The most heavily loaded compound gear of a small servo runs on a 1.5 mm steel pin and passes 0.18 N m in a stall. Heights count from its underside, which has another gear 0.1 below it: an acetal pinion (10 teeth, module 0.4, shift +0.3) 9.0 mm away drives it at 3.8 to 7.8 with 25 N and must turn it 3.5 times slower, and it drives an acetal wheel (41 teeth, module 0.4, shift -0.1) 11.4 mm away, at -0.1 to 4.4, with 55 N. Overhead, a 3.4 mm boss holding the pin comes down to 7.2, and elsewhere above the gear the roof comes no lower than 8.2. We need 200,000 a year.

With 55 N on one small pinion, the roots decide the material. I estimate about 60 MPa there, to be tested, so this gear is nylon with 30 % glass. Nylon runs well against acetal, but the glass fibres wear it, so the teeth must be greased.

The centres and the mating wheel fix 16 teeth for the pinion. It is 4.7 tall, which keeps the 35-tooth wheel above it 0.3 clear of the driven wheel. Being the stiffer partner, the pinion gives up 0.2 modules (0.08 mm) of tooth thickness: 0.04 mm goes into thicker teeth on the acetal wheel, and 0.04 mm is backlash.

The upper wheel is 3.1 thick, and its top ends at 7.8. The hub is sunk by 0.7 to 7.1, where the roof's boss meets it with 0.1 of float and can hold the pin deeply. The gate sits on this sunk hub, outside the thrust face. A ring dish 1.3 deep around it keeps the plastic even. Both tooth rows and the 1.53 bore share one mould half.

CAD program (FreeCAD, mm):

```python
"""Third gear."""

from math import acos, cos, pi, radians, sin, tan

import FreeCAD as App
import Part
from FreeCAD import Vector

LEAD_IN, INSIDE_R = 0.3, 0.3
DEDENDUM = 1.2
# Each mesh: module, pinion teeth, wheel teeth, profile shift (plus on the pinion, minus on the wheel), thinning of the pinion's teeth, backlash, dedendum
# The last four are in modules. The stresses are estimates at the roots of pinion / wheel in a stall
MESH_3 = (0.4, 10, 35, 0.3, 0.0, 0.1, DEDENDUM)  # 40 / 58 MPa
MESH_4 = (0.4, 16, 41, 0.1, 0.2, 0.1, DEDENDUM)  # 63 / 41 MPa; the glass-filled pinion gives up thickness to the acetal wheel
PRESSURE_ANGLE = 20
ROOT_ROUND = 0.36  # in modules; the round root meets the flank so high up
GEAR_BORE = 1.53
GEAR_3_PINION_FACE, GEAR_3_FACE, GEAR_3_HUB_DROP = 4.7, 3.1, 0.7
GEAR_3_DISH = (6.0, 10.6, 1.3)


def edges_at(piece, z):
    """The edges that lie level at height z."""
    return [e for e in piece.Edges
            if abs(e.CenterOfMass.z - z) < 0.01 and all(abs(v.Z - z) < 0.01 for v in e.Vertexes)]


def teeth(module, count, shift, thinning, dedendum):
    """Involute spur teeth with round roots, the first on +x."""
    alpha = radians(PRESSURE_ANGLE)
    pitch = module * count / 2
    base, root, tip = pitch * cos(alpha), pitch + module * (shift - dedendum), pitch + module * (shift + 1)

    def half_angle(r):
        roll = acos(min(base / r, 1))
        return (pi / 2 + 2 * shift * tan(alpha) - thinning) / count + (tan(alpha) - alpha) - (tan(roll) - roll)

    def polar(r, angle):
        return Vector(r * cos(angle), r * sin(angle), 0)

    def spline(points):
        curve = Part.BSplineCurve()
        curve.interpolate(points)
        return curve.toShape()

    foot = root + module * ROOT_ROUND
    radii, step = [foot + (tip - foot) * k / 6 for k in range(7)], 2 * pi / count
    edges = []
    for angle in (k * step for k in range(count)):
        rising = [polar(r, angle - half_angle(r)) for r in radii]
        falling = [polar(r, angle + half_angle(r)) for r in reversed(radii)]
        edges += [
            spline(rising),
            Part.Arc(rising[-1], polar(tip, angle), falling[0]).toShape(),
            spline(falling),
            Part.Arc(falling[-1], polar(root, angle + step / 2), polar(foot, angle + step - half_angle(foot))).toShape(),
        ]
    return Part.Face(Part.Wire(edges))


def pinion_teeth(mesh):
    return teeth(mesh[0], mesh[1], mesh[3], mesh[4], mesh[6])


def wheel_teeth(mesh):
    return teeth(mesh[0], mesh[2], -mesh[3], mesh[5] - mesh[4], mesh[6])


height = GEAR_3_PINION_FACE + GEAR_3_FACE
pinion = pinion_teeth(MESH_4).extrude(Vector(0, 0, GEAR_3_PINION_FACE))
wheel = wheel_teeth(MESH_3).extrude(Vector(0, 0, GEAR_3_FACE))
wheel.translate(Vector(0, 0, GEAR_3_PINION_FACE))
gear = pinion.fuse(wheel).removeSplitter()

floor = Vector(0, 0, height - GEAR_3_DISH[2])
dish = Part.makeCylinder(GEAR_3_DISH[1] / 2, GEAR_3_DISH[2], floor)
dish = dish.cut(Part.makeCylinder(GEAR_3_DISH[0] / 2, GEAR_3_DISH[2], floor))
gear = gear.cut(dish)
gear = gear.makeFillet(INSIDE_R, edges_at(gear, height - GEAR_3_DISH[2]))

# The hub is sunk, to take the gate and give the pin a deep socket in the roof
gear = gear.cut(Part.makeCylinder(GEAR_3_DISH[0] / 2, GEAR_3_HUB_DROP, Vector(0, 0, height - GEAR_3_HUB_DROP)))
gear = gear.cut(Part.makeCylinder(GEAR_BORE / 2, height))
gear = gear.cut(Part.makeCone(GEAR_BORE / 2 + LEAD_IN, GEAR_BORE / 2, LEAD_IN))

result = gear.removeSplitter()
Part.show(result)
```
